After winding, the 24 slots of a spindle motor's stator are still open towards the rotor. This part closes one slot, keeping the wires in and insulated from the core's lips. The drive switches about 311 V DC.

Each slot has a plastic liner, 76 mm long, which reaches 3 mm past the core at both ends. Its inside has a round end of radius 1.5 mm next to the rotor. From there the flanks widen to radius 1.85 mm, whose centre lies 2.6 mm further out. A gap 1.4 mm wide runs along the middle of the narrow end.

The part goes in lengthwise with the coils, and varnish bonds it afterwards. Only the wires' own spring presses on it. Leave as much room for copper as possible. Quantity: 36,000 a year.

A flat strip would cut across the round end of the slot and waste the space behind it. This wedge is a curved channel that lies against the liner instead, drawn in PET and cut to length.

**Section.** It is 0.35 mm thick and 2.5 mm deep, and takes only about 2.2 mm² from the copper. PET withstands more than 10 kV/mm, so this thickness holds about 3.5 kV.

**Lap.** From each edge of the 1.4 mm gap it follows the liner for about 2.6 mm. A wire can't slip between the two and reach the iron.

**Hold.** Its open side is 3.3 mm wide, more than twice the gap, so the wires can't push it out towards the rotor. The curve also stiffens it for sliding in.

**Length.** It is 76 mm long, like the slot's lining, so the gap is covered right to the end turns.

The model, in FreeCAD:

```python
"""Slot wedge. Shuts the slot's mouth, and laps the liner on both sides."""

import FreeCAD as App
import Part
from FreeCAD import Vector

STATOR_D = 60
CORE_L = 70
SLOT_ENDS = ((21.9, 1.85), (24.5, 2.2))
LINER_T = 0.35
LINER_CUFF = 3
WEDGE_LAP = 1


def slot_outline(inset=0):
    (near, r0), (far, r1) = SLOT_ENDS
    lean = (r1 - r0) / (far - near)
    sides = [(x - (r - inset) * lean, (r - inset) * (1 - lean**2) ** 0.5) for x, r in SLOT_ENDS]
    low0, low1 = [Vector(x, -y, 0) for x, y in sides]
    high0, high1 = [Vector(x, y, 0) for x, y in sides]
    edges = [
        Part.LineSegment(low0, low1).toShape(),
        Part.Arc(low1, Vector(far + r1 - inset, 0, 0), high1).toShape(),
        Part.LineSegment(high1, high0).toShape(),
        Part.Arc(high0, Vector(near - r0 + inset, 0, 0), low0).toShape(),
    ]
    return Part.Face(Part.Wire(edges))


length = CORE_L + 2 * LINER_CUFF
inside = slot_outline(LINER_T).extrude(Vector(0, 0, length))
copper = slot_outline(2 * LINER_T).extrude(Vector(0, 0, length))
mouth = Part.makeBox(SLOT_ENDS[0][0] + WEDGE_LAP, STATOR_D, length, Vector(0, -STATOR_D / 2, 0))
wedge = inside.cut(copper).common(mouth)

result = wedge.removeSplitter()
Part.show(result)
```
